Each front wheel of a small robot steers on this part, one on the left and one on the right, 600 a year. Take the kingpin's axis at mid-height as datum. The kingpin is a 6 mm m6 dowel, pressed in here and turning in bushes whose flanges stand 29 mm apart. A 15 mm stub axle points outward and ends 5 mm from the datum. Its flat faces the nose, 6.5 mm from its centre, and is pressed by a plate 16 mm long with four M4 screws, 8 × 22 mm apart and centred 12.5 mm outboard. The wheel turns from 21.8 mm outboard. A tie rod ball sits on an M5 screw 42 mm behind and 6 mm inboard, with its seat 3.5 mm above the datum. With the wheel straight, the tie rod runs straight inboard from there and rises at 15 degrees. The wheel steers 30 degrees and needs a firm stop just beyond, against the holder's web, which lies 9.5 to 15.5 mm inboard and is 22 mm wide. A kerb pushes the wheel back with 134 N, 48 mm outboard.

The kerb load makes 134 N × 0.048 m = 6.4 N m about the kingpin, or about 160 N at the tie rod with the wheel straight. Milled 6061 carries that easily, and 600 a year don't pay for a die.

The body is 28.8 mm high, which leaves 0.1 mm of play at each bush flange. Its outer face stops at 20.5 mm, 1.3 mm short of the wheel. The axle's bore is 16 mm deep and leaves 1.5 mm of metal before the kingpin. The clamping face lies 6 mm from the axle's centre, so the flat stands 0.5 mm proud and the plate squeezes the axle, not the knuckle.

The steering arm is 7 mm thick and lies at mid-height. That puts the ball's seat where it belongs, and the part fits the other side when turned over. A shoulder on the arm lies flat against the web at 32 degrees, so the stop costs no extra piece.

CAD program (FreeCAD, mm):

```python
"""Knuckle. x outward, y toward the nose, z along the kingpin. Turned over, it fits the other side."""

import math
import FreeCAD as App
import Part
from FreeCAD import Vector

PIVOT_GAP = 50  # between the holder's lower and upper pivots
BLOCK_W = 22  # width of the holder's web
BOSS_R = 9.5
BUSH_T = 1
END_PLAY = 0.1
MILL_R = 3.5  # inside corners
LEAD_IN = 0.3
KINGPIN_D = 6
KINGPIN_FIT = 0.02
KNUCKLE_H = PIVOT_GAP - 2 * (BOSS_R + BUSH_T + END_PLAY)
KNUCKLE_R, KNUCKLE_BACK = 6, 10
HUB_FACE = 20.5  # from the kingpin to the face next to the wheel
AXLE_D = 15
AXLE_PLAY = 0.03
CLAMP_FACE = 6  # the axle's flat stands proud of this face, so the plate squeezes it
CLAMP_L = 16
CLAMP_PITCH = (8, 22)
STEER_ARM = (42, 6)  # behind and inboard of the kingpin
STEER_ARM_T, STEER_EYE_R = 7, 6
STEER_LOCK = 32  # the inner wheel's steering arm meets the holder's web here, before the tyre can reach the robot's side
CARRIER_WEB = 6
SIDES = (-1, 1)


def grid(dx, dy, x=0, y=0):
    """The corners of a rectangle about x, y."""
    return sorted({(x + i * dx / 2, y + j * dy / 2) for i in SIDES for j in SIDES})


def tangent_outline(circles):
    """A face round circles (x, y, r), anticlockwise, joined by their tangents; r < 0 is a hollow."""

    def on_circle(circle, way):
        x, y, r = circle
        return Vector(x + r * math.sin(way), y - r * math.cos(way), 0)

    lines = []
    for start, end in zip(circles, circles[1:] + circles[:1]):
        (x0, y0, r0), (x1, y1, r1) = start, end
        way = math.atan2(y1 - y0, x1 - x0) - math.asin((r1 - r0) / math.hypot(x1 - x0, y1 - y0))
        lines.append((start, end, way))
    edges = []
    for (start, end, way), (_, _, next_way) in zip(lines, lines[1:] + lines[:1]):
        edges.append(Part.LineSegment(on_circle(start, way), on_circle(end, way)).toShape())
        turn = (next_way - way) % (2 * math.pi)
        if end[2] < 0:
            turn -= 2 * math.pi  # a hollow turns clockwise
        arc = Part.Arc(on_circle(end, way), on_circle(end, way + turn / 2), on_circle(end, next_way))
        edges.append(arc.toShape())
    return Part.Face(Part.Wire(edges))


def plate(face, thickness):
    """The face extruded to a thickness, half to each side of XY."""
    return face.translated(Vector(0, 0, -thickness / 2)).extrude(Vector(0, 0, thickness))


def drill(shape, places, into, d, depth, lead_in=0.0):
    """Flat-ended holes from the places, with a chamfer at the mouth."""
    for place in places:
        shape = shape.cut(Part.makeCylinder(d / 2, depth, place, into))
        if lead_in:
            shape = shape.cut(Part.makeCone(d / 2 + lead_in, d / 2, lead_in, place, into))
    return shape


CLAMP_HOLES = grid(*CLAMP_PITCH, HUB_FACE - CLAMP_L / 2)
KNUCKLE_EYE = (-STEER_ARM[1], -STEER_ARM[0])
KNUCKLE_CORNERS = [(HUB_FACE - 1, 1 - KNUCKLE_BACK, 1), (HUB_FACE - 0.5, CLAMP_FACE - 0.5, 0.5), (0, 0, KNUCKLE_R)]
KNUCKLE_BODY = [*KNUCKLE_CORNERS, (8, 3 - KNUCKLE_BACK, 3)]
KNUCKLE_STOP = []
for x, r in ((1 - BOSS_R, -MILL_R), (-BOSS_R - CARRIER_WEB, 3)):
    centre = App.Rotation(Vector(0, 0, 1), STEER_LOCK).multVec(Vector(x, -BLOCK_W / 2 - r, 0))
    KNUCKLE_STOP.append((centre.x, centre.y, r))
KNUCKLE_ARM = [*KNUCKLE_CORNERS, *KNUCKLE_STOP, (*KNUCKLE_EYE, STEER_EYE_R)]

knuckle = plate(tangent_outline(KNUCKLE_BODY), KNUCKLE_H)
knuckle = knuckle.fuse(plate(tangent_outline(KNUCKLE_ARM), STEER_ARM_T)).removeSplitter()
knuckle = drill(knuckle, [Vector(0, 0, KNUCKLE_H / 2)], Vector(0, 0, -1), KINGPIN_D - KINGPIN_FIT, KNUCKLE_H, LEAD_IN)
knuckle = drill(knuckle, [Vector(*KNUCKLE_EYE, STEER_ARM_T / 2)], Vector(0, 0, -1), 5, STEER_ARM_T)
knuckle = drill(knuckle, [Vector(HUB_FACE, 0, 0)], Vector(-1, 0, 0), AXLE_D + AXLE_PLAY, CLAMP_L, LEAD_IN)
knuckle = drill(knuckle, [Vector(x, CLAMP_FACE, z) for x, z in CLAMP_HOLES], Vector(0, -1, 0), 4, CLAMP_FACE + KNUCKLE_BACK)

result = knuckle.removeSplitter()
Part.show(result)
```
